This part is the front duct of a two-stage server fan and holds the first motor. Measure from the joint face, z toward the intake, y up, x right seen from the intake.
- Size: 40 mm square, intake face at z = 30.
- Rear frame: three corner ears, 40.6 mm bore, reach to z = 3.5; the lower right corner is free, down to z = -1.4, and the band up the right side starts at y = -10.4, where it stops the twist. The upper right and lower left ears have a slot from z = 0 to 1.77, open at |y| = 10.5 and closed at 12.9. The frames go together with a 13° twist. Grooves 0.25 mm deep lie at 50° and 230°, and at 37° and 217°, where the bumps go in before the twist.
- Brass tube on the axis from z = 2: foot 10.4 mm, groove 9.6 mm at z 2.8 to 3.9. A 4.5 mm retaining ring is pushed onto the shaft sideways at z 1.5 to 2.
- Impeller 36.8 mm across, blades z 8.5 to 28.
- Intake plate: 3.5 mm holes on a 32 mm square, 4.4 mm gripped.
- Four 1 mm leads leave at upper left, near the joint.
- 50 °C, UL 94 V-0, 300,000 a year.

Joining without screws shapes the joint end. Two lugs 1.8 mm thick turn into the 1.77 mm slots and wedge by 0.03 mm. Their noses are ramped at 15° so that they enter. Two bumps, 0.3 mm proud, click into the grooves, and an ear in the free corner ends the twist.

The material is PBT-GF30 V0, injection moulded round the brass tube so that the duct's bore is true to the bearings. The bore starts at 37.5 mm and opens with 0.6° of draft, which leaves 0.45 to about 0.65 mm at the blade tips. The last 3 mm flare into a bell mouth, cut off at 38.2 mm across the flats to keep 0.9 mm of wall. For the same reason the flange has no spare notch for leads: a notch down to the duct starts at a radius of 20.2 mm and the flare ends at 20, so the lip would thin to 0.2 mm and might not fill. No lead leaves at this end, and the flange is solid there.

Three struts carry the motor base. One is 4.8 mm wide and holds the leads in a groove, under a small keeper. The back of the 4.4 mm flange leans slightly, so that the mould's slides can leave.

The part in CadQuery (millimetres):

```python
"""Inlet frame."""

from math import radians, tan
import cadquery as cq

FACE, HOLE_PITCH, HOLE_D = 40, 32, 3.5  # fan 40 standard face
INLET_L = 30
CORNER_R, FLANGE_T = 3, 4.4
DUCT_R, BORE_R = 20.2, 18.75
PAD_W, PAD_FOOT = 15, (17.5, 9.8)  # the flats on the duct, and where their shoulders run out
FLARE_R, FLARE_L, FLARE_FLAT = 20, 3, 38.2  # bell mouth
BASE_D, BASE_T, BOSS_D, BOSS_H = 24, 1.4, 14.6, 5.2  # motor base
RECESS_D = 12  # the retaining ring lies beside the shaft here, and is pushed on sideways
STRUT_W, STRUT_H, LEAD_STRUT_W = 2, 3.9, 4.8
LEAD_ANGLE, GROOVE_W, GROOVE_H, GROOVE_R = 55, 2.4, 2.8, 7.6  # the leads' way out
KEEPER_R, KEEPER_W, KEEPER_T = (15.5, 17.5), 1.3, 0.6  # holds the leads in their groove
BRIDGE_POST_X = 9.6  # outer side of the post that carries the bridge
BRIDGE_X0, BRIDGE_X1, BAR_T, BAR_W = 7.8, 13.5, 1, 1.6
EAR_FROM = 10.5
EAR_OVER = 3.5
EAR_HOLE_D = 3.2
STOP_EAR_OVER = 1.3
LUG_T = 1.8
LUG_END = 12.8
LUG_NOSE = 0.8
LUG_RAMP = 15
DETENT_ANGLE, DETENT_R, DETENT_H = 130, 1, 0.3
PLAY = 0.1
DRAFT = 0.6
BEARING_Z = (2, 14)
TUBE_Z0 = BEARING_Z[0]
FOOT_D = 10.4
KEY_D, KEY_Z, KEY_W = 9.6, 2.8, 1.1  # groove that the base is moulded into
HALF = FACE / 2
SLOPE = tan(radians(DRAFT))
Z_AXIS = (0, 0, 0), (0, 0, 1)


def turned(*profile):
    """A solid of revolution about z from (r, z) corners."""
    return cq.Workplane("XZ").polyline(profile).close().revolve(360, (0, 0, 0), (0, 1, 0))


def block(x0, x1, y0, y1, z0, z1):
    """A box between its faces."""
    return cq.Workplane("XY", origin=(x0, y0, z0)).box(x1 - x0, y1 - y0, z1 - z0, centered=False)


def fan_square(z0, z1):
    """The fan's rounded square from z0 to z1."""
    return cq.Workplane("XY", origin=(0, 0, z0)).rect(FACE, FACE).extrude(z1 - z0).edges("|Z").fillet(CORNER_R)


def corner_block(x0, x1, y0, y1, z0, z1, inner_r=DUCT_R - 0.5):
    """What the rectangle covers of the fan's square outside the duct, from z0 to z1."""
    duct = cq.Workplane("XY", origin=(0, 0, z0)).circle(inner_r).extrude(z1 - z0)
    return block(x0, x1, y0, y1, z0, z1).intersect(fan_square(z0, z1)).cut(duct)


# Duct and end flange; the flange's back leans, so that the mould's slides draw
pad_z = EAR_OVER + PLAY
rim, back = FACE * 0.75, INLET_L - FLANGE_T
frame = turned(
    (0, 0), (DUCT_R, 0), (DUCT_R, back), (rim, back + 2 * SLOPE * (rim - DUCT_R)), (rim, INLET_L), (0, INLET_L)
).intersect(fan_square(0, INLET_L))
pad = (
    cq.Workplane("XY", origin=(0, 0, pad_z))
    .polyline([(HALF, -PAD_W / 2), (HALF, PAD_W / 2), PAD_FOOT, (PAD_FOOT[0], -PAD_FOOT[1])])
    .close()
    .extrude(INLET_L - pad_z)
)
for turn in (0, 90, 180, 270):
    frame = frame.union(pad.rotate(*Z_AXIS, turn))
frame = frame.cut(turned((0, 0), (BORE_R, 0), (BORE_R + INLET_L * SLOPE, INLET_L), (0, INLET_L)))
flare_z = INLET_L - FLARE_L
flare = turned((0, flare_z), (BORE_R, flare_z), (FLARE_R, INLET_L), (0, INLET_L)).intersect(
    block(-FLARE_FLAT / 2, FLARE_FLAT / 2, -FLARE_FLAT / 2, FLARE_FLAT / 2, flare_z, INLET_L)
)
frame = frame.cut(flare)
frame = frame.cut(
    cq.Workplane("XY", origin=(0, 0, INLET_L))
    .rarray(HOLE_PITCH, HOLE_PITCH, 2, 2)
    .circle(HOLE_D / 2)
    .extrude(-FLANGE_T)
)

# Motor base, keyed into the groove of the bearing tube, with the recess for the retaining ring
frame = frame.union(turned(
    (RECESS_D / 2 + PLAY, 0), (BASE_D / 2, 0), (BASE_D / 2 - PLAY, STRUT_H),
    (BASE_D / 2 - BASE_T + PLAY, STRUT_H), (BASE_D / 2 - BASE_T, BASE_T),
    (BOSS_D / 2, BASE_T), (BOSS_D / 2 - PLAY, KEY_Z + KEY_W), (FOOT_D / 2 + 0.6, BOSS_H),
    (FOOT_D / 2, BOSS_H), (FOOT_D / 2, KEY_Z + KEY_W), (KEY_D / 2, KEY_Z + KEY_W), (KEY_D / 2, KEY_Z),
    (FOOT_D / 2, KEY_Z), (FOOT_D / 2, TUBE_Z0), (RECESS_D / 2, TUBE_Z0),
))

# Three struts, which pair up with the other frame's as fixed vanes
lead_angle = 180 - LEAD_ANGLE
for turn, width in ((0, LEAD_STRUT_W), (120, STRUT_W), (240, STRUT_W)):
    top = width / 2 - STRUT_H / tan(radians(82))
    strut = (
        cq.Workplane("YZ", origin=(BASE_D / 2 - BASE_T / 2, 0, 0))
        .polyline([(-width / 2, 0), (width / 2, 0), (top, STRUT_H), (-top, STRUT_H)])
        .close()
        .extrude(BORE_R + BASE_T - BASE_D / 2 - PLAY)
    )
    frame = frame.union(strut.rotate(*Z_AXIS, lead_angle + turn))

# The leads drop through a window in the base, and are tucked under a keeper in the strut's groove
keeper = (*KEEPER_R, -GROOVE_W / 2, KEEPER_W - GROOVE_W / 2)
groove = (
    block(GROOVE_R, FACE, -GROOVE_W / 2, GROOVE_W / 2, 0, GROOVE_H)
    .union(block(GROOVE_R, BASE_D / 2 - BASE_T - 0.4, -GROOVE_W, GROOVE_W, 0, GROOVE_H))
    .cut(block(*keeper, 0, KEEPER_T))
)
frame = frame.cut(groove.rotate(*Z_AXIS, lead_angle))
frame = frame.cut(block(*keeper, KEEPER_T, KEEPER_T + STRUT_H).rotate(*Z_AXIS, lead_angle))

# Half of the bridge that keeps the leads down
frame = frame.union(corner_block(-BRIDGE_POST_X, -BRIDGE_X0, 0, HALF, 0, pad_z))
frame = frame.union(corner_block(-BRIDGE_X1, -BRIDGE_X0, HALF - BAR_T, HALF, pad_z - BAR_W, pad_z))

# Two bayonet lugs with ramps at their noses, the ear that ends the twist, and two opposite detents
lug = (
    cq.Workplane("YZ")
    .polyline([
        (0, 0), (LUG_END, 0), (LUG_END, LUG_T - LUG_NOSE * tan(radians(LUG_RAMP))),
        (LUG_END - LUG_NOSE, LUG_T), (0, LUG_T),
    ])
    .close()
    .extrude(HALF)
    .intersect(corner_block(EAR_FROM, HALF, 0, LUG_END, 0, LUG_T))
)
frame = frame.union(lug).union(lug.rotate(*Z_AXIS, 180))
stop_ear = (EAR_FROM, HALF, -HALF, -EAR_FROM)
frame = frame.union(corner_block(*stop_ear, 0, EAR_OVER))
frame = frame.union(corner_block(*stop_ear, -STOP_EAR_OVER, 0, DUCT_R + PLAY))
frame = frame.cut(
    cq.Workplane("XY", origin=(HOLE_PITCH / 2, -HOLE_PITCH / 2, -STOP_EAR_OVER))
    .circle(EAR_HOLE_D / 2)
    .extrude(STOP_EAR_OVER + EAR_OVER)
)
detents = (
    cq.Workplane("XY")
    .polarArray(DUCT_R + DETENT_H - DETENT_R, 180 - DETENT_ANGLE, 360, 2)
    .circle(DETENT_R)
    .extrude(EAR_OVER - 0.5)
    .cut(cq.Workplane("XY").circle(DUCT_R - 0.5).extrude(EAR_OVER - 0.5))
)
frame = frame.union(detents)

result = frame
```
